This duct leads a robot vacuum's exhaust from the blower to 15 slots in the rear wall. Take the robot's upright centre axis and the floor as datum. The blower's outlet, 19 x 13 mm inside and up to 45 high, has a collar 25 wide 30 up, leaning in 3.5° a side; it points left and ends 3 mm left of the middle, 131.5 to 154.5 behind the axis. Under it an upright web on the chassis floor, 25 wide at its top 28 up and widening downward by 3.5° a side, closes the rest of the duct's mouth. The slots (16 x 2.6 mm) lie 19 to 40° left of the tail, 25 to 53 high, in a wall of about 167 mm inside radius. The chassis floor is 14.2 high, ramps up to 19.7 between radius 142 and 151, and has a rim 24 high at radius 162 to 164; two posts for 2.9 mm screws end 22 high at radius 123, at 8 and 38°. A foam block, 60 x 34 x 8 mm, stands inside. We make 50,000 a year.

Chassis floor and rear wall already close two sides of the air's way, so the duct is only an inner wall, a roof and two ends, all 1.6 mm thick, moulded in ABS. Left open below and outward, it leaves the mould without slides.

The roof's underside is 53 mm up, just above the top row of slots, and the inner wall stands at 128 mm radius. Fifteen slots have over 500 mm² of opening against 250 at the blower's outlet, so the air leaves at about half the speed. The foam fills the height under the roof and takes some of the noise.

The mouth clears the outlet's collar by about 0.2 mm a side and widens downward like it, so the duct drops over it from above. Its foot follows the chassis's ramp and rim. Two ears take the screws. A gap of about 0.6 mm stays along the rear wall. Over some 180 mm of edge that makes about 110 mm², so about a sixth of the air leaks there into the body, which I accept, as it has already passed the filter.

The part in CadQuery (millimetres):

```python
"""Exhaust duct."""

from math import cos, radians, sin, tan
import cadquery as cq


def polar(r, angle, at=(0, 0)):
    return at[0] + r * cos(radians(angle)), at[1] + r * sin(radians(angle))


DEEP_DRAFT = 0.6
SHUT_OFF = 3.5
COVE = 1
THIN_COVE = 0.8
CLEAR = 3.2
R = 170
SKIRT_R = 164
SKIRT_Z = 24
BELLY, BELLY_R, LEDGE, LEDGE_R, SEAT = 11, 142, 16.5, 151, 20
FLOOR_T = 3.2
FLOOR = BELLY + FLOOR_T
BLOWER = (112.5, 45)
SCROLL_ROOF = 43
SCROLL_WALL = 2
OUTLET = (21, 40, -48)
EXHAUST_R, EXHAUST_ARC, EXHAUST_ROOF = (128, 166.6), 42, 53
EXHAUST_SCREWS = [polar(123, -8), polar(123, -38)]


def turned(*profile):
    """An (r, z) profile revolved about an upright axis."""
    solid = cq.Workplane("XZ").polyline(profile).close().revolve(360, (0, 0, 0), (0, 1, 0))
    return solid.rotate((0, 0, 0), (0, 0, 1), 90)


def exhaust_body(grow):
    r0, r1 = EXHAUST_R
    top, inner = EXHAUST_ROOF + grow, r0 + 1.6 - grow
    lean = (top - FLOOR) * tan(radians(DEEP_DRAFT))
    outer = [(r1, FLOOR), (r1 - lean, top)] if grow else [(r1 + 5, FLOOR), (r1 + 0.6, top)]
    ring = turned((inner, FLOOR), *outer, (inner + lean, top))
    apex = polar(-grow / sin(radians(EXHAUST_ARC / 2)), -EXHAUST_ARC / 2)
    ends = (
        cq.Workplane("XY", origin=(0, 0, FLOOR))
        .polyline([apex, polar(2 * R, -EXHAUST_ARC, apex), polar(2 * R, 0, apex)])
        .close()
        .extrude(top - FLOOR, taper=SHUT_OFF)
    )
    return ring.intersect(ends, clean=True)


def exhaust_foot():
    """The duct's foot follows the chassis's ramp and rim."""
    ledge = LEDGE + FLOOR_T + 0.1
    return turned(
        (0, 0),
        (0, FLOOR),
        (BELLY_R - 0.8, FLOOR),
        (LEDGE_R - 0.8, ledge),
        (SKIRT_R - 2.2 - COVE, ledge),
        (SKIRT_R - 2.4, ledge + COVE),
        (SKIRT_R - 2.1, SKIRT_Z + 0.2),
        (R, SKIRT_Z + 0.2),
        (R + 2, 0),
    )


def exhaust_mouth():
    top = SCROLL_ROOF + SCROLL_WALL + 0.2
    spread = (top - FLOOR) * tan(radians(SHUT_OFF))
    width = OUTLET[1] - OUTLET[0] + 2 * 2.3
    return (
        cq.Workplane("XY", origin=(BLOWER[0] + (OUTLET[0] + OUTLET[1]) / 2, -1, FLOOR))
        .rect(width + 2 * spread, 10 + 2 * spread)
        .extrude(top - FLOOR, taper=SHUT_OFF)
        .faces(">Z")
        .edges()
        .fillet(COVE + SCROLL_WALL)
    )


duct = exhaust_body(1.6)
for (x, y), angle in zip(EXHAUST_SCREWS, (-8, -38)):
    lug = (
        cq.Workplane("XY", origin=(x * 1.025, y * 1.025, SEAT + 2))
        .slot2D(123 * 0.05 + 2 * 3.6, 2 * 3.6, angle)
        .extrude(1.6)
    )
    duct = duct.union(lug)

# All the room's edges are rounded, but for those of its open end
room = exhaust_body(0).edges("not <Z").fillet(THIN_COVE)
screw_holes = (
    cq.Workplane("XY", origin=(0, 0, SEAT + 2))
    .pushPoints(EXHAUST_SCREWS)
    .circle(CLEAR / 2)
    .extrude(2)
)
duct = duct.cut(room).cut(exhaust_foot()).cut(exhaust_mouth()).cut(screw_holes)

result = duct
```
